For the shaft of a 230 V universal motor, with its pinion driving a gearbox:

- Datum: gearbox joint, z = 0, positive toward the gearbox.
- Front ball bearing 9 x 24 x 7, z = -20 to -13. Rear ball bearing 8 x 22 x 7, z = -170 to -163.
- The winder builds an insulating sleeve and a 42 mm core on the shaft. The core lies at z = -119 to -64, the sleeve between z = -162 and -31. The sleeve accepts a seat up to 16 mm.
- Fan with a 12 mm bore, z = -31 to -23, pressed on.
- Mating wheel: 38 teeth, module 0.8, 15° right-hand helix, profile shift -0.4, z = 0.5 to 9.5, centre distance 19.05 mm. Ratio 4.75.
- The pinion enters through a 9.5 mm hole.
- 21,000 rpm unloaded; 0.62 N m at full load.
- Quantity: 30,000 a year.

A ratio of 4.75 to 38 teeth gives 8 teeth. So small a pinion is cut in one piece with the shaft, from 16MnCr5, hobbed, case hardened and ground on the seats. A profile shift of +0.4 matches the wheel, and the 8.5 mm tip passes the 9.5 mm hole.

Speed settles the middle. The seat under the core is 14 mm thick, which I estimate puts the first critical speed above 25,000 rpm; this is to be tested. A knurled seat, 12.1 mm in diameter, grips the fan, and its end is the shoulder for the front bearing.

Behind the pinion a 5.2 mm neck, just under the tooth roots, lets the hob run out. It is the weakest section. The teeth push sideways with about 200 N, 10 mm from it: 2,000 / 13.8 mm³ = about 145 MPa. A 1.5 mm fillet eases the step to the bearing seat.

The part in FreeCAD (millimetres):

```python
"""Rotor shaft."""

import math
import FreeCAD as App
import Part
from FreeCAD import Vector

PRESS = 0.03
TIGHT = 0.005
MODULE, TEETH, SHIFT, HELIX = 0.8, 8, 0.4, -15
PINION_Z0, PINION_Z1 = 0, 10.5
ADDENDUM = 0.8  # a short addendum keeps a hardened tip blunt
BACKLASH = 0.06
BEARING_608 = (8, 22, 7)
ROTOR_BEARING_Z = -20
CORE_SEAT_D, FAN_SEAT_D, SHOULDER_D = 14, 12, 11  # by estimate, still to be tested, the rotor's first critical speed lies above 25,000 rpm
KNURL_D, KNURL_Z, RUN_OUT_D, RUN_OUT_Z, RUN_OUT_R = FAN_SEAT_D + 0.1, -38, 5.2, -6.5, 1.5
COVER_BACK = -22
TAIL_Z = -148


def tan(degrees):
    return math.tan(math.radians(degrees))


def polar(r, degrees):
    return Vector(r * math.cos(math.radians(degrees)), r * math.sin(math.radians(degrees)), PINION_Z0)


PITCH_R = MODULE * TEETH / 2 / math.cos(math.radians(HELIX))
TIP_D = 2 * (PITCH_R + MODULE * (ADDENDUM + SHIFT))
ROOT_R = PITCH_R + MODULE * (SHIFT - 1.25)

TAIL_SHOULDER = COVER_BACK + TAIL_Z + BEARING_608[2]
ROTOR_SHAFT = (COVER_BACK + TAIL_Z, (8 + TIGHT, TAIL_SHOULDER), (SHOULDER_D, TAIL_SHOULDER + 1), (CORE_SEAT_D + PRESS, KNURL_Z), (KNURL_D, ROTOR_BEARING_Z),
               (9 + TIGHT, RUN_OUT_Z), (RUN_OUT_D, PINION_Z0), (TIP_D, PINION_Z1))  # a neck for the hob's run-out


def stepped(start, *steps):
    profile = [Vector(0, 0, start)]
    for d, end in steps:
        profile += [Vector(d / 2, 0, start), Vector(d / 2, 0, end)]
        start = end
    profile += [Vector(0, 0, start), profile[0]]
    return Part.Face(Part.makePolygon(profile)).revolve(Vector(0, 0, 0), Vector(0, 0, 1), 360)


def tooth_gap():
    """Gap between involute teeth of 20 degrees, centred on +x."""
    tip, width = TIP_D / 2, PINION_Z1 - PINION_Z0
    pressure = math.atan(tan(20) / math.cos(math.radians(HELIX)))
    base, involute = PITCH_R * math.cos(pressure), lambda a: math.tan(a) - a
    half_gap = (math.pi / 2 - 2 * SHIFT * tan(20)) / TEETH + BACKLASH / 2 / PITCH_R - involute(pressure)
    start = max(base, ROOT_R + 0.1)
    flank = [(s, math.degrees(half_gap + involute(math.acos(base / s)))) for s in (start + (tip + 0.02 - start) * k / 5 for k in range(6))]
    lower = [polar(s, -a) for s, a in flank]
    upper = [polar(s, a) for s, a in flank]
    root_angle = flank[0][1]
    root_lower, root_upper = polar(ROOT_R, -root_angle), polar(ROOT_R, root_angle)
    twist = math.degrees(width * tan(HELIX) / PITCH_R)

    lower_flank = Part.BSplineCurve()
    lower_flank.interpolate(lower)
    upper_flank = Part.BSplineCurve()
    upper_flank.interpolate(upper[::-1])
    profile = Part.Wire([
        Part.makeLine(root_lower, lower[0]),
        lower_flank.toShape(),
        Part.Arc(lower[-1], polar(flank[-1][0], 0), upper[-1]).toShape(),
        upper_flank.toShape(),
        Part.makeLine(upper[0], root_upper),
        Part.Arc(root_upper, polar(ROOT_R, 0), root_lower).toShape(),
    ])

    # straight spine, with a helix to turn the profile
    spine = Part.Wire([Part.makeLine(Vector(0, 0, PINION_Z0), Vector(0, 0, PINION_Z1))])
    helix = Part.makeHelix(360 / abs(twist) * width, width, 1, 0, twist < 0)
    helix.translate(Vector(0, 0, PINION_Z0))
    sweep = Part.BRepOffsetAPI.MakePipeShell(spine)
    sweep.setAuxiliarySpine(helix, True, 0)
    sweep.add(profile)
    sweep.build()
    sweep.makeSolid()
    return sweep.shape()


shaft = stepped(*ROTOR_SHAFT)
run_out = [
    e for e in shaft.Edges
    if isinstance(e.Curve, Part.Circle)
    and abs(e.Curve.Center.z - RUN_OUT_Z) < 0.01
    and abs(e.Curve.Radius - RUN_OUT_D / 2) < 0.01
]
shaft = shaft.makeFillet(RUN_OUT_R, run_out)

gap = tooth_gap()
for k in range(TEETH):
    shaft = shaft.cut(gap.rotated(Vector(0, 0, 0), Vector(0, 0, 1), (k + 0.5) * 360 / TEETH))

result = shaft.removeSplitter()
Part.show(result)
```
